This seal closes the gap between a cast robot joint and its plastic lid against dust and splashes (IP54). Each arm has two, so 3,000 a year.

Take as datum the point where the joint's axis meets the rim. The rim is flat but slanted 16° from square to that axis. The casting is a Ø150 barrel with a 4 mm wall, so the rim is an oval band. Measured across its short axis it runs from 71 to 75 mm from the centre. The lid's edge lies parallel to it, 1.3 mm away, and covers 73 to 76.8 mm. The lid's screws pull it down on fixed posts, so that gap doesn't change with tightening.

The lid comes off for service and goes back on by hand, often with the arm standing at an angle, and nothing may fall into the joint.

The gap is fixed at 1.3 mm, so the seal has to be soft enough to fill it without bending the lid. I use closed-cell EPDM foam 2 mm thick, which is squeezed by 0.7 mm, or 35 %.

A round barrel cut at 16° gives an oval, so the gasket is an oval too: the half axes are the barrel's radii, with the long one divided by cos 16°. The outer edge is 75.5 × 78.5 mm and the inner edge 72.4 × 75.3 mm. That makes a band about 3 mm wide, which covers the whole strip where lid and casting overlap.

It is cut flat from self-adhesive sheet with a steel-rule die. The adhesive holds it on the lid's edge, so it comes off and goes back with the lid.

CAD program (build123d, mm):

```python
"""Large lid gasket."""

import math
from functools import cache
from build123d import *

CLAMP_WIDTH = 11
SPIGOT = 2.5
BEARING_WIDTH, SEAL_WIDTH, PRELOAD_GAP, STEADY_WIDTH, TUBE_HUB = 7, 4, 1.5, 4, 3
RETAINER_ROOM = 2
GEAR_PILOT = 4
OUTER_SCREWS = 12
INNER_SCREWS = 16
CORD = 1.5
CORD_GROOVE = 2
STAR_HIGH = 5.2
STAR_THICK = 2
SHIM = 1
DISC_CONE = 0.25
SOLENOID_SPAN = 21
BOARD_POST = 18
PLATE_POST = 8
BOARD_THICK = 1.6
POLE, TRACK_GAP, READER, READ_GAP = 1.28, 3.6, 0.9, 0.4  # the iC-MU's pole width, and the distance of its two rows of sensors
CODE_RING = 4
CODE_CAP = 1.5
EARTH_INSET = 7.5
GASKET = 2


def polar(r, degrees, z=0):
    return (r * math.cos(math.radians(degrees)), r * math.sin(math.radians(degrees)), z)


class Size:
    """One size of joint module. Its axis is z, with the lid above and the output below; the neck points to +x at z = 0.
    plugs: x, y and turn of the board's sockets for power (shaft side, neck side), bus (the same), motor and brake.
    discs: outside and inside diameter, thickness, newtons and number of the brake's nested disc springs.
    earth_arms: the wire plate's arms that carry the earth screws of the shaft's and the neck's side.
    pole_pairs: of the master tracks of the motor's and the output's encoder ring."""

    def __init__(self, **sizes):
        vars(self).update(sizes)
        self.clamped = self.band > CLAMP_WIDTH
        self.face = self.mouth - self.band / 2
        self.nose = self.face - SPIGOT if self.clamped else self.mouth - self.band + 0.5
        self.gear_face = self.mouth + self.disc
        self.spline_top = self.gear_face + self.spline_width
        self.brim_top = self.ledge - self.plate
        self.cord_r = (self.plate_cord + CORD) / 2
        self.brim_r = self.cord_r - CORD_GROOVE
        self.race_top = self.brim_top - self.brim
        self.race_low = self.race_top - self.race_width
        self.stack_low = self.ledge + 1.5 + self.coil
        self.stack_top = self.stack_low + self.stack
        self.lead_height = self.stack_top + 2
        self.front_bearing = self.gear_face + GEAR_PILOT - BEARING_WIDTH
        self.front_seal = self.front_bearing - PRELOAD_GAP - SEAL_WIDTH
        self.hub = self.nose - TUBE_HUB
        self.rear_seal = self.ledge + 2.5
        self.cam_low = self.gear_face + GEAR_PILOT + 1
        self.cam_top = self.spline_top + 3
        self.seat_r, self.collar_r = self.shaft_r + 1.5, self.shaft_r + 2.5
        self.cam_seat = self.cam_low + 1.2
        self.cam_key = (self.cam_seat + self.cam_top) / 2
        self.ceiling = self.deck - BEARING_WIDTH
        self.roof = self.ceiling + self.wall
        self.rear_bearing = self.ceiling + RETAINER_ROOM
        self.spacer = self.rear_bearing + BEARING_WIDTH
        self.star = self.deck + STAR_HIGH
        self.top_plate = self.star + STAR_THICK
        across, _, thick, _, count = self.discs
        self.shim_r = math.ceil(across + 0.5) / 2
        self.disc_heights = [self.top_plate + SHIM + k * thick for k in range(count)]
        self.clip_seat = self.disc_heights[-1] + thick + DISC_CONE
        self.board = self.deck + BOARD_POST
        tracks = [pairs * POLE / math.pi for pairs in self.pole_pairs]
        motor_reader, output_reader = (round(4 * (track - TRACK_GAP / 2)) / 4 for track in tracks)
        self.readers = ((0, motor_reader), (-output_reader, 0))
        self.code_r = [math.ceil(track + TRACK_GAP / 2) for track in tracks]
        self.cap = CODE_CAP * (tracks[0] - 1.5 * TRACK_GAP < self.shaft_r)  # the inner track then lies over the shaft's end
        self.motor_ring = self.board - READER - READ_GAP - CODE_RING - self.cap
        self.shaft_top = self.motor_ring + CODE_RING - 0.5
        self.steady = self.shaft_top - STEADY_WIDTH
        self.output_ring = self.board + BOARD_THICK + READER + READ_GAP
        self.wire_plate = self.board + BOARD_THICK + PLATE_POST
        self.board_r = self.post_r + 3.8
        self.way_x = self.brake_r - 2  # the board is cut away beyond this for the wires
        self.post_spots = [polar(self.post_r, a) for a in self.posts]
        # A lug's wire leaves along x: toward the shaft, or across its arm toward the neck
        self.earths = [Rot(0, 0, arm) * Pos(self.post_r - EARTH_INSET, 0) * Rot(0, 0, turn) for arm, turn in zip(self.earth_arms, (180, -90))]
        self.outer_angles = [self.posts[0] + k * 360 / OUTER_SCREWS for k in range(OUTER_SCREWS)]
        self.outer_spots = [polar(self.outer_r, a) for a in self.outer_angles]
        steps = INNER_SCREWS + 2 * self.clamped  # two places are left for the dowels
        angles = [(k + (not self.clamped) / 2) * 360 / steps for k in range(steps)]
        self.inner_spots = [polar(self.inner_r, a) for a in angles if a % 180]
        self.dowel_spots = [(self.inner_r, 0, 0), (-self.inner_r, 0, 0)]
        self.brake = Rot(0, 0, self.brake_angle) * Pos(self.brake_r, 0, self.deck)
        self.solenoid_posts = [self.brake * Pos(0, side * SOLENOID_SPAN / 2) for side in (1, -1)]


LARGE = Size(
    name="Large", r=75, mouth=-82, neck=82, band=12, rim=60, slant=16, rim_shift=0, top=90, lean=5, crown=11,
    post_r=66, posts=(30, 90, 150, 210, 270, 330), lid_posts=(25, 20, 15, 15, 20, 25),
    wall=4, pilot=44, disc=7, ledge=-26, deck=31, brake_r=61, brake_angle=120, star_hub=22.5,
    pitch_r=40, spline_r=56, spline_width=20, gear_r=71, race_width=19, brim=3, plate=5,
    screw=5, screw_length=35, inner_r=50, inner_seat=-82.5, outer_r=65.5, plate_cord=120, discs=(46, 35.5, 0.7, 350, 3),
    stator_r=52, gap_r=31, stack=34, coil=6, shaft_r=17.5, bearing_r=23.5, clip=1.5, groove=1,
    track_r=16, front_seal_r=21, rear_seal_r=23.5, steady_r=13.5, tube_r=10, waist_r=10.3, bore_r=8.5, pole_pairs=(64, 64), bundle=4.2, grommet=14, arch=33,
    plugs=((-35, -6, 90), (42, 0, 90), (-35, 7, 90), (46, 13, 90), (12, -38, -70), (-22, 38, 30)), earth_arms=(150, 30))


def gasket_radii(s):
    """Half axes of the gasket's outer and inner edge."""
    return [(r / math.cos(math.radians(s.slant)), r) for r in (s.r + 0.5, s.r - 2.6)]


@cache
def make_gasket(s):
    outer, inner = gasket_radii(s)
    with BuildPart() as gasket:
        with BuildSketch():
            Ellipse(*outer)
            Ellipse(*inner, mode=Mode.SUBTRACT)
        extrude(amount=GASKET)
    return gasket.part


result = make_gasket(LARGE)
```
